The front of an ion source collects metal sputtered from the wafer. We want a removable face that takes these deposits, holds them without flaking, and can be cleaned again and again. It also carries the two lifting handles.

It lies on a flat plate, 405 mm across with a 264 mm beam opening that must stay free. The plate has eight M6 threads on a 306 mm circle, every 45° from 22.5°. Eight M4 screw heads, 7 mm wide, stand 1 mm proud on a 380 mm circle, every 45° from 0°; they must be reachable with the face in place. The handles' 10 mm feet, with M5 threads, stand at x ±53, y ±176 mm from the beam axis. Behind each foot the plate has a 10 mm hole through its 6 mm thick rim, with room for the head of an M5 cap screw. Each handle pulls with 250 N. The skin behind is 410 mm across. Vacuum; 40 a year.

A flat ring covers the plate's front: 264 inside, level with the beam opening, and 410 outside, level with the skin. It is laser cut from 304L sheet, bead-blasted so that deposits cling, and passivated.

The handles set the thickness. Each foot pulls with 125 N about 35 mm from the nearest M6 screw. Spread over some 63 mm of sheet, that bends a 3 mm ring to about 46 MPa, which 304L takes easily.

Eight 6.6 holes take the M6 screws, so the face comes off by itself for cleaning. Eight 8 mm holes clear the M4 heads and let a key in, so the whole unit behind can also be lifted out by the handles. Four 5.5 holes take the handles' screws from the rear. There are no threads in the sheet: coated threads would jam.

CAD program (CadQuery, mm):

```python
"""Sputter cover."""

from math import cos, radians, sin
import cadquery as cq

CLEAR = {5: 5.5, 6: 6.6}  # clearance holes
STATIONS = 8  # screws in each ring, M6 and M4
BETWEEN = 180 / STATIONS
BODY_D = 410
COVER_T, OPENING_D = 3, 264
COVER_SCREW_R, MOUNT_SCREW_R, MOUNT_BORE_D = 153, 190, 8
HANDLE_SPAN = 106
HANDLE_Y = 176


def angles(count, start=0):
    return [start + 360 * i / count for i in range(count)]


def circle(radius, count, start=0):
    return [(radius * cos(radians(a)), radius * sin(radians(a))) for a in angles(count, start)]


COVER_SCREWS = circle(COVER_SCREW_R, STATIONS, BETWEEN)
MOUNT_SCREWS = circle(MOUNT_SCREW_R, STATIONS)
HANDLE_FEET = [(x * HANDLE_SPAN / 2, y * HANDLE_Y) for y in (1, -1) for x in (y, -y)]


def ring(outside, bore, height):
    return cq.Workplane("XY").circle(outside / 2).circle(bore / 2).extrude(height)


COVER_HOLES = [(CLEAR[6], COVER_SCREWS), (MOUNT_BORE_D, MOUNT_SCREWS), (CLEAR[5], HANDLE_FEET)]

cover = ring(BODY_D, OPENING_D, COVER_T)
for diameter, points in COVER_HOLES:
    holes = cq.Workplane("XY").pushPoints(points).circle(diameter / 2).extrude(COVER_T)
    cover = cover.cut(holes)

result = cover
```
